On a server rail's 1.2 mm inner member, three of these serve the extension lock: two are pivots for locking pawls 3.0 mm thick with 5.15 mm bores, and the third carries a coil spring of 5.65 mm inside diameter. A pawl can pass on 200 N, acting 2.5 mm from the member's face. As the member enters the slide, the same parts must push down a plastic ridge that stands 3.2 mm from that face, by about 0.5 mm, yet clear a ball cage 3.92 mm away. The member's other face lies against the server and must stay flat. Yearly need: 300,000, for indoor use.

Pivot, spring post and trip for the ridge can be one headed piece, which keeps three places to one part number: a shoulder rivet in C10C wire, cold headed and plated.

The shoulder is 5 mm in diameter, with 0.15 mm of play in the pawl, and 3.1 mm long, so the 3.0 mm pawl stays free after setting. The head's height follows from the two limits. At 0.6 mm it ends 3.7 mm from the face, presses the ridge by 0.5 mm and clears the cage by 0.22 mm. Its 7 mm diameter retains the pawl and the coil.

The shank is 4 mm. 200 N × 2.5 mm on it gives about 80 MPa in bending, before counting the support of the shoulder's seat. The tail fills a 5.6 mm countersink and ends flush with the server's side.

The model, in FreeCAD:

```python
"""Lock rivet as set, with the member's face on z = 0.

It is supplied with a straight 4 mm shank, about 1.6 mm long, which setting spreads into the countersink.
"""

import FreeCAD as App
import Part
from FreeCAD import Vector

SHEET = 1.2
LOCK_THICK = 3
LOCK_SHOULDER = 5
RIVET_EDGE = 0.3
LOCK_RIVET = (4, 7, 0.6, 5.6, SHEET, LOCK_THICK + 0.1, LOCK_SHOULDER)

d, head, head_height, tail, grip, shoulder, neck = LOCK_RIVET
top = shoulder + head_height

profile = Part.makePolygon([
    Vector(0, 0, top),
    Vector(head / 2 - RIVET_EDGE, 0, top),
    Vector(head / 2, 0, top - RIVET_EDGE),
    Vector(head / 2, 0, shoulder),
    Vector(neck / 2, 0, shoulder),
    Vector(neck / 2, 0, 0),
    Vector(d / 2, 0, 0),
    Vector(d / 2, 0, (tail - d) / 2 - grip),
    Vector(tail / 2, 0, -grip),
    Vector(0, 0, -grip),
    Vector(0, 0, top),
])

result = Part.Face(profile).revolve(Vector(0, 0, 0), Vector(0, 0, 1), 360)
Part.show(result)
```
